Please draw the shaft that joins a small frameless motor to the input of a strain wave reducer, for a camera's tilt axis. All positions run outward from the mounting face, z = 0.

- Reducer input: a hub with a 5.01 mm bore from z = −14.8 to −6.2. Two M2 set screws at right angles act at z = −8. It pushes and pulls endwise under load and must stay put.
- Bearings: two 685, 5 × 11 × 5, at z = −3.5 to 1.5 and 18 to 23. The outer one is spring-loaded inward.
- Rotor: a magnet ring with a 17 mm bore at z = 5 to 17, to be bonded on.

Torque is about 0.15 N m at up to 2,000 rpm, reversing constantly. The space is closed but may see condensation. Twelve a year.

All the seats have to run true with each other, so it is one piece turned from 303 bar, 37.8 mm long, with the second end done in a collet. Stainless needs no plating on the fits.

Both ends are 5.005 mm, a light press in the bearings and a slide fit in the reducer's hub. A groove 4.2 mm in diameter and 2.1 mm wide at z = −8 receives the two set screws. Its walls hold the hub both ways, which screws on a plain shaft would do by friction only. At 0.15 N m the groove sees 10 MPa.

The rotor's seat is 16.97 mm, leaving a thin film for the adhesive, and a 19 mm collar at z = 3.5 to 5 sets its place. Shoulders of 6.6 mm meet the bearings' inner rings without touching their seals.

The part in FreeCAD (millimetres):

```python
"""Tilt rotor shaft. z = 0 is the mounting face, and z runs outward. The wave generator's set screws seat in the groove, which holds it both ways."""

import FreeCAD as App
import Part
from FreeCAD import Vector

YOKE_WIDTH = 500
CUP_FACE = 218
CUP_DEPTH = 17.2
SPLINE_WIDTH = 5
WAVE_HUB = 3.6
SPLINE_SEAT, WAVE_SCREW_Z, WAVE_GROOVE = CUP_FACE + CUP_DEPTH, SPLINE_WIDTH + WAVE_HUB / 2, 4.2
TILT_STATOR = (40, 8, 15.2, 25.5, 0.4, 17, 1.5, 12, 14)
TILT_MOTOR = 22
TILT_STACK = 7
TILT_SPIGOT = 5.5
BEARINGS = {"685": (5, 11, 5), "6001": (12, 28, 8), "6803": (17, 26, 5), "6900": (10, 22, 6), "7005": (25, 47, 12)}
JOURNAL_GRIP = 0.005


def section(points):
    return Part.Face(Part.makePolygon(points + points[:1]))


def stepped(start, outside, edge):
    """The half section of a turned piece: (diameter, end) from z = start upward, with its edges broken."""
    sharp = [Vector(0, 0, start)]
    z = start
    for d, end in outside:
        sharp += [Vector(d / 2, 0, z), Vector(d / 2, 0, end)]
        z = end
    sharp.append(Vector(0, 0, z))
    points = []
    for a, b, c in zip(sharp[-1:] + sharp, sharp, sharp[1:] + sharp[:1]):
        if b.x > 0 and (b - a).cross(c - b).y < 0 and min((b - a).Length, (c - b).Length) > 2.2 * edge:
            points += [b + (a - b).normalize() * edge, b + (c - b).normalize() * edge]
        else:
            points.append(b)
    return section(points)


d, width = BEARINGS["685"][0] + JOURNAL_GRIP, BEARINGS["685"][2]
rotor, groove = TILT_STACK - 2, SPLINE_SEAT - YOKE_WIDTH / 2 + WAVE_SCREW_Z
steps = [(d, groove - 1.05), (WAVE_GROOVE, groove + 1.05), (d, 2 - TILT_SPIGOT + width), (d + 1.6, rotor - 1.5), (TILT_STATOR[5] + 2, rotor), (TILT_STATOR[5] - 0.03, rotor + TILT_STATOR[1] + 3), (d + 1.6, TILT_MOTOR + 1 - width), (d, TILT_MOTOR + 1)]
shaft = stepped(SPLINE_SEAT - YOKE_WIDTH / 2, steps, edge=0.3).revolve(Vector(0, 0, 0), Vector(0, 0, 1), 360)

result = shaft
Part.show(result)
```
